The tiller of our walk-behind machine swings 60° down from upright, and one piece has to stop it at both ends of that swing.

The tiller's stem is a tube 50 mm wide, and its back face lies 40 mm behind the pivot. Two lugs, each 10 mm thick with 60 mm between them, carry the pivot and will carry your stop. They'll be cut to suit it. Place it behind the stem, on a line through the pivot, 30° below square to the stem when it is up: the back face then meets it below the pivot when the tiller is up, and above the pivot when it's down. Each contact is about 28 mm from the pivot, measured along the stem.

Assume an angry 300 N at the grip, 750 mm from the pivot. It lives outdoors. 120 a year.

The short lever makes this a real load: 300 N x 750 / 28 = about 8 kN on the stop. A round bar suits it, because the stem's flat back meets it the same way at either end of the swing.

The stem spreads the force over 50 of the 60 mm between the lugs. Each lug takes 4 kN, and the bar bends with 4 kN x 17.5 mm = 70 Nm. At 16 mm diameter that is about 175 N/mm², half the yield of S355. A 12 mm bar would pass 400 and bend.

The bar is 80 mm long, flush with the outer faces of the lugs, and is welded into a hole in each. So it also ties the lugs together. Sawing bright bar to length is all the work it needs; it is powder coated with the lugs.

The part in CadQuery (millimetres):

```python
"""Tiller bar."""

import cadquery as cq

FOOT_W = 80
TILLER_BAR = 16

result = cq.Workplane("XY").circle(TILLER_BAR / 2).extrude(FOOT_W)
```
